This piece closes the front of a small camera housing and holds two windows in front of the lenses. Put z = 0 on the housing's front edge, looking outward along +z.

The housing is 26.8 x 20.8 mm outside with R3.9 corners. Its opening is 24.8 x 18.8 mm with R2.9. The windows are discs of 9.4 x 0.55 mm, one of glass and one of silicon, centred at (-6, 2.4) and (6, -2.4). Behind the first a 7 mm lens ends at z = -0.8; behind the second a 6.4 mm lens ends at z = -0.5. Neither view may be cut off.

The silicon window is brittle and costly, so it must not be the first thing to touch a table. The front may stand out 2 mm. Dew must not run in round the windows. 50,000 a year.

Two windows of the same size get two equal seats. I mould the plate in PC-ABS and glue it in.

The flange takes the housing's outline and is 1.5 mm thick. A spigot of 24.6 x 18.6 mm enters the opening by 1 mm with 0.1 mm of play a side, and centres the plate.

Each seat is 9.6 mm across with a 7.8 mm hole through it. That clears the 7 mm lens and leaves a ledge 0.9 mm wide all round for a closed ring of glue against dew. But a view widens ahead of its lens. The hole's front edge, at z = 0.5, lies 1.3 mm ahead of the first lens and 1 mm ahead of the second, so from the lens's rim it passes 17 degrees to each side at the first and 35 at the second. Whether a view is cut off stays open until the camera's maker gives each lens's field from corner to corner and the width of its front glass. Before the mould is made, check that the hole measures at least that width plus twice the distance times the tangent of half the field. The windows' faces end at z = 1.05, just under the plate's floor at 1.1, and a rim round the edge rises to 1.5. Laid face down, the camera rests on the rim. A shallow diagonal groove divides the two windows.

The spigot is hollowed behind, so the plate stays about 1 mm thick under the windows.

The part in build123d (millimetres):

```python
"""Camera face. Looks along +z."""

import math
from build123d import *

DRAFT = 0.7
CAMERA_W = 27
CAMERA_H = 21
CAMERA_R = 4
LENSES, LENS_D = [(-6, 2.4), (6, -2.4)], 9.4
ALONG_Y = Plane.XZ


def tan(degrees):
    return math.tan(math.radians(degrees))


def rect(w, h, r=0, x=0, y=0):
    return [(x + a * w / 2, y + b * h / 2, r) for a, b in ((-1, -1), (1, -1), (1, 1), (-1, 1))]


def corners(points):
    """Each corner with the unit vectors of the sides that arrive and leave, and its radius."""
    at = [Vector(p[0], p[1]) for p in points]
    return [(b, (b - a).normalized(), (c - b).normalized(), p[2] if len(p) > 2 else 0) for a, b, c, p in zip(at[-1:] + at, at, at[1:] + at[:1], points)]


def inset(points, d):
    """The outline moved inward by d."""
    sense = math.copysign(1, sum(a[0] * b[1] - a[1] * b[0] for a, b in zip(points, [*points[1:], points[0]])))
    moved = []
    for at, u, v, r in corners(points):
        p = at + Vector(-u.Y - v.Y, u.X + v.X) * (sense * d / (1 + u.dot(v)))
        moved.append((p.X, p.Y, r and max(r - d * sense * math.copysign(1, u.cross(v).Z), 0.3)))
    return moved


def outline(points, z=0):
    """A closed wire at height z through corners (x, y) or (x, y, radius)."""
    ends = []
    for at, u, v, r in corners(points):
        at, half = at + Vector(0, 0, z), math.acos(max(-1, min(1, u.dot(v)))) / 2
        mid = at + (v - u).normalized() * (r / math.cos(half) - r) if r else None
        ends.append((at - u * r * math.tan(half), mid, at + v * r * math.tan(half)))
    edges = []
    for (a, mid, b), following in zip(ends, ends[1:] + ends[:1]):
        edges += [Edge.make_three_point_arc(a, mid, b)] if mid is not None else []
        edges.append(Edge.make_line(b, following[0]))
    return Wire(edges)


def prism(points, z0, z1):
    return Solid.extrude(Face(outline(points, z0)), Vector(0, 0, z1 - z0))


def stack(points, *levels):
    """A solid through the outline at levels (z, inset)."""
    return Solid.make_loft([outline(inset(points, d), z) for z, d in levels], ruled=True)


def block(x0, x1, y0, y1, z0, z1):
    return prism([(x0, y0), (x1, y0), (x1, y1), (x0, y1)], z0, z1)


def turned(*profile):
    """A solid of revolution about z from (r, z) corners."""
    return Solid.revolve(Face(ALONG_Y * outline(profile)), 360, Axis.Z)


def post(d, z0, z1, x=0, y=0, draft=DRAFT):
    """A round post of diameter d at z0 that narrows toward z1."""
    return Pos(x, y) * turned((0, z0), (d / 2, z0), (d / 2 - abs(z1 - z0) * tan(draft), z1), (0, z1))


def rod(d, z0, z1, x=0, y=0):
    return post(d, z0, z1, x, y, 0)


def camera_plan(shrink=0):
    return inset(rect(CAMERA_W, CAMERA_H, CAMERA_R), shrink)


with BuildPart() as face:
    add([stack(camera_plan(0.12), (0, 0), (1, 0), (1.5, 0.5)), prism(camera_plan(1.2), -1, 0)])
    add([prism(camera_plan(1.5), 1.1, 2), prism(camera_plan(2.2), -2, -0.5), Rot(0, 0, 38) * block(-9, 9, -0.25, 0.25, 0.85, 2)], mode=Mode.SUBTRACT)
    add([rod(d, z, 2, *p) for p in LENSES for d, z in ((LENS_D + 0.2, 0.5), (LENS_D - 1.6, -2))], mode=Mode.SUBTRACT)

result = face.part
```
